A small outdoor robot has a body in two halves that meet at a flat seam. This seal closes the rear of the seam on one side, between the tail tube and the body's end; the same piece, turned over, serves the other side.

Datum: body centre, x sideways, y rearward, seam at z = 0.

- Rims: 6 mm wide, held 1.0 mm apart by hard stops.
- Outer edge of the rims: a smooth curve through (0, 100), (40, 96), (80, 83), (120, 68) and (156.5, 57.5).
- Tail tube: its flat side stands at x = 17.5, and the seal must follow it rearward.
- It must meet a ring seal round the tube, which is squeezed against the end of the body's neck at y = 110, and an end seal at x = 156.5.
- Screw posts, 9 mm across, at (32, 81) and (100, 61).
- Rain, splashes and mud, −10 to 45 °C. The seam is opened for service.
- 60 a year.

The seal must fill a fixed 1.0 mm gap without pushing the halves apart. Closed-cell EPDM foam, 1.5 mm thick, is squeezed by a third there, takes up unevenness and lets no water through its cells.

The strip is flat, so it is laser-cut from sheet and needs no tool. It runs from x = 17.5 to 156.5, following the rim's curve. Its outer edge lies 0.7 mm inside the body's skin, so the foam has room to spread before it shows. Its inner edge lies 5 mm in, which leaves 1 mm of the rim free and keeps it clear of both screw posts.

At the tube a leg 4.5 mm wide turns rearward along the flat side and ends at y = 110, flush with the neck's end, so the ring seal that is squeezed there presses on the leg too. A leg that ended at y = 109 would stop 1 mm short of that seal, and rain could pass through the gap into the body. Strip and leg are one piece, so there is no joint at that corner. The outline has no top or bottom, and the same cut piece fits either side.

The model, in CadQuery:

```python
"""Rear gasket. Its leg runs along the tail tube to the ring seal on the neck's end."""

import cadquery as cq

BODY_ROWS = [(0, 52, 100, 50), (40, 51.5, 96, 50), (80, 49.5, 83, 49.5), (120, 46, 68, 45.5), (156.5, 40, 57.5, 41)]  # x, nose, rear, half the height
GASKET_T = 1.5
RIM_W = 6
TUBES = (35, 30, 25, 20)
NECK_END = 110

ROWS = [(-x, *rest) for x, *rest in BODY_ROWS[:0:-1]] + BODY_ROWS


def rim_line(inset):
    """Points of the rear line at the seam."""
    return [(row[0], row[2] - inset) for row in ROWS]


half = TUBES[0] / 2
outer, inner = rim_line(0.7), rim_line(RIM_W - 1)

# A strip on the rim from the tail tube to the end gasket
strip = (
    cq.Workplane("XY")
    .spline(outer)
    .lineTo(*inner[-1])
    .spline(inner[::-1])
    .close()
    .extrude(GASKET_T / 2)
    .cut(cq.Workplane("XY").box(200, 200, 10).translate((half - 100, 60, 0)))
    .mirror("XY", union=True)
)

leg_start = BODY_ROWS[0][2] - 4
leg = (
    cq.Workplane("XY")
    .box(4.5, NECK_END - leg_start, GASKET_T, centered=(False, False, True))
    .translate((half, leg_start, 0))
)

result = strip.union(leg)
```
